A curved robot door turns about an upright axis and leaves its track open as a slot in the sill. Design the part that travels with the door and covers this slot, so that crumbs and keys don't fall in.

Radii are from the door axis; heights from the top of the door's carrier. The slot lies between radii 162 and 168 mm. Beyond 30 degrees to each side of the front, where the doorway's corners rise, it reaches in to the bay's wall at 156.4 mm. The sill parts above it have their undersides at 57 mm. With the door open 90 degrees, its closing edge stands 43 degrees to one side of the front, and the slot must be covered from there to 43 degrees on the other side. A rubber nose on that edge overhangs the first 6 mm beside it, from 62 mm up.

The carrier, 2 mm thick, offers an ear with two 3.4 mm holes at radius 165 mm, 17 and 26 mm beyond the closing edge, on the side away from the leaf, screwed from below with M3. The door moves at 30 degrees a second. Only light objects land on the part. We build 2,000 robots a year.

The cover must hang on one end, because the rest of it sweeps under a fixed sill. I cut it from 3 mm S235 and fold it twice: an arc on top, an upright leg, and a foot on the carrier's ear.

The arc runs from radius 158 to 170 mm, so it laps the slot by 4 mm inside and 2 outside. An inner edge at 159 mm would lap the slot well enough at the front, but beyond 30 degrees to each side it would leave 2.6 mm open along the bay's wall, where crumbs can fall. At 158 mm the arc has 1.6 mm to run in, which only fine crumbs pass. The arc spans 86 degrees, enough for the doorway. It then runs on straight for 1.5 mm, and the leg's bend covers another 6 mm toward the leaf. Without the straight piece, 3 mm or so beside the leaf would stay open under its rubber nose. About 1 mm still does, so that leg and leaf don't touch, and it widens to 4 mm at the leaf's inner face, where the leaf's edge is cut back. A crumb that rolls under the nose can still drop there. The arc's top is 55.5 mm above the carrier, 1.5 below the sill.

Thickness keeps the free end close under the sill. The free arc weighs about 0.7 N, and as a straight strip 248 mm long it sags about 0.2 mm. At 2 mm thick it would sag more than twice that. The foot's two M3 threads are tapped in the sheet. A finger can still press the free end down, and more than about 17 N there would bend it for good.

The long arm magnifies small errors. One degree in either fold moves the free end by about 2.9 mm, and the sill is only 1.5 mm above it. The play in the ear's two holes, 0.4 mm over a pitch of 9 mm, can swing the free end 7 mm off its radius. So each blade must be trued after folding, until the arc's top lies 54.5 to 56 mm above the foot's underside all along, and a jig must hold the arc at its radius while the screws are tightened.

The model, in CadQuery:

```python
"""Sill blade. Follows the leaf, and shuts its track under the sill while the door is open.

The z axis is the door's axis, but z counts from the ground: the top of the door's carrier is at z = 407.
The leg stands at -y, and the arc runs from it toward -x.
"""

import math
import cadquery as cq

U_Z = 445
SILL_H = 22
PLATE_T, SHEET_T = 3, 2
BAY_PLATE_Z = 389
BAY_PLATE_TOP = BAY_PLATE_Z + PLATE_T
PIVOT_COLLAR = 13
ARM_LOW = BAY_PLATE_TOP + PIVOT_COLLAR
SILL_Z = U_Z + SILL_H
BLADE_R = (158, 170)
BLADE_Z = SILL_Z - 7.5
BLADE_SPAN = 86
BLADE_RUN = 1.5  # the arc runs on straight by this, which brings the leg close to the leaf
BLADE_FOOT = 22
BLADE_SCREWS = [(x, -164.5) for x in (-8, -17)]  # over the holes of the carrier's ear


def polar(radius, angle):
    return radius * math.sin(math.radians(angle)), -radius * math.cos(math.radians(angle))


(inner, outer), bend, top, foot = BLADE_R, 2 * PLATE_T, BLADE_Z + PLATE_T, ARM_LOW + SHEET_T
leg_x = BLADE_RUN + bend

arc = (
    cq.Workplane("XY", origin=(0, 0, BLADE_Z))
    .moveTo(*polar(outer, -BLADE_SPAN))
    .threePointArc(polar(outer, -BLADE_SPAN / 2), polar(outer, 0))
    .lineTo(*polar(inner, 0))
    .threePointArc(polar(inner, -BLADE_SPAN / 2), polar(inner, -BLADE_SPAN))
    .close()
    .extrude(PLATE_T)
)

# The leg and its foot, bent with an inner radius of PLATE_T
leg = (
    cq.Workplane("XZ", origin=(0, -inner, 0))
    .moveTo(0, top)
    .lineTo(BLADE_RUN, top)
    .tangentArcPoint((bend, -bend))
    .lineTo(leg_x, foot + bend)
    .tangentArcPoint((-bend, -bend))
    .lineTo(-BLADE_FOOT, foot)
    .lineTo(-BLADE_FOOT, foot + PLATE_T)
    .lineTo(BLADE_RUN, foot + PLATE_T)
    .tangentArcPoint((PLATE_T, PLATE_T))
    .lineTo(leg_x - PLATE_T, BLADE_Z - PLATE_T)
    .tangentArcPoint((-PLATE_T, PLATE_T))
    .lineTo(0, BLADE_Z)
    .close()
    .extrude(outer - inner)
)

screws = (
    cq.Workplane("XY", origin=(0, 0, foot))
    .pushPoints(BLADE_SCREWS)
    .circle(3 / 2)
    .extrude(PLATE_T)
)

result = arc.union(leg).cut(screws)
```
